An air muscle is a latex tube inside a woven sleeve. This fitting closes its upper end, lets the air in and carries the pull.

- Latex tube: 5 mm bore, 0.75 mm wall. Sleeve: 0.5 mm thick. A soft metal ring, 12 mm long and 9.5 mm outside, will be crimped over both and must lock onto the fitting.
- Above: an aluminium block with an M6 × 1 right-hand thread, 8.8 mm deep, and an air passage beyond it. The fitting must seat squarely on the block's face. Thread sealant on the stud keeps the air in.
- The muscle's far end has a left-hand thread.
- Pull: up to 535 N, with air at 0.9 MPa.
- A muscle must be changeable with a spanner, and neighbours on one block sit 28 mm apart.
- Twenty-six are needed a year.

Hexagon bar of 6061-T6, 9.5 mm across flats, gives the spanner its grip without milling, and the rest is turned.

On top is an M6 stud 8 mm long, with a relief at its root so that the hexagon seats flat. With a left-hand thread at the muscle's far end, turning the muscle screws both ends in or out together.

Below the hexagon comes a 7.5 mm collar, 3 mm long, with a groove into which the crimped ring's rim is rolled. Then a 5 mm spigot, 9 mm long, fills the latex tube. Tube and sleeve on it build up to 7.5 mm, level with the collar, so one plain ring covers both. Two shallow grooves hold the squeezed rubber.

A 2.5 mm hole brings the air through. The stud's relief, 4.6 mm outside, carries the whole pull: 535 / 11.7 mm² = 46 MPa.

The model, in build123d:

```python
"""Small port."""

from typing import NamedTuple
from build123d import *

BRAID_T = 0.5
FERRULE_T = 1
STUD_D, STUD_L, STUD_RELIEF_D, STUD_RELIEF_L, STUD_CHAMFER = 6, 8, 4.6, 1.5, 0.7
END_GROOVE_W, END_GROOVE_DEPTH, LOCK_DEPTH, SPIGOT_CHAMFER = 1.5, 0.3, 0.5, 0.5


class End(NamedTuple):
    """A size of muscle: the bladder's bore and wall, the air way, then the lengths of hexagon, collar and spigot."""
    name: str
    bore: float
    wall: float
    air: float
    head: float
    collar: float
    spigot: float

    @property
    def neck(self):
        return self.bore + 2 * self.wall + 2 * BRAID_T

    @property
    def flats(self):
        return self.neck + 2 * FERRULE_T

    @property
    def length(self):
        return self.head + self.collar + self.spigot


SMALL = End("Small", 5, 0.75, 2.5, 3, 3, 9)


def outline(plane, points, radius=0):
    with BuildSketch(plane) as sketch:
        with BuildLine():
            Polyline(*points, close=True)
        make_face()
        if radius:
            fillet(sketch.vertices(), radius)
    return sketch.sketch


def spigot_grooves(end):
    """Where the two grooves begin that the crimp presses the bladder into."""
    return [round(-end.head - end.collar - share * end.spigot, 1) for share in (0.22, 0.55)]


def end_profile(end):
    """Radius and height of a muscle end: the stud points up from the seat at z = 0, the spigot down."""
    spigot, tip = -end.head - end.collar, -end.length
    stud = [(STUD_D / 2 - STUD_CHAMFER, STUD_L), (STUD_D / 2, STUD_L - STUD_CHAMFER), (STUD_D / 2, STUD_RELIEF_L), (STUD_RELIEF_D / 2, STUD_RELIEF_L), (STUD_RELIEF_D / 2, 0)]
    r = end.bore / 2
    grooves = [p for z in spigot_grooves(end) for p in ((r, z), (r - END_GROOVE_DEPTH, z), (r - END_GROOVE_DEPTH, z - END_GROOVE_W), (r, z - END_GROOVE_W))]
    lock = [(end.neck / 2 - LOCK_DEPTH, -end.head), (end.neck / 2 - LOCK_DEPTH, -end.head - END_GROOVE_W), (end.neck / 2, -end.head - END_GROOVE_W)]
    return stud, [(end.neck / 2, -end.head), *lock, (end.neck / 2, spigot), (r, spigot), *grooves, (r, tip + SPIGOT_CHAMFER), (r - SPIGOT_CHAMFER, tip)]


end = SMALL
drilled = True

stud, spigot = end_profile(end)
with BuildPart() as part:
    revolve(outline(Plane.XZ, [(0, STUD_L), *stud, (end.neck / 2, 0), *spigot, (0, -end.length)]), Axis.Z)
    with BuildSketch():
        RegularPolygon(end.flats / 2, 6, major_radius=False)
    extrude(amount=-end.head)
    if drilled:
        Hole(end.air / 2)

result = part.part
```
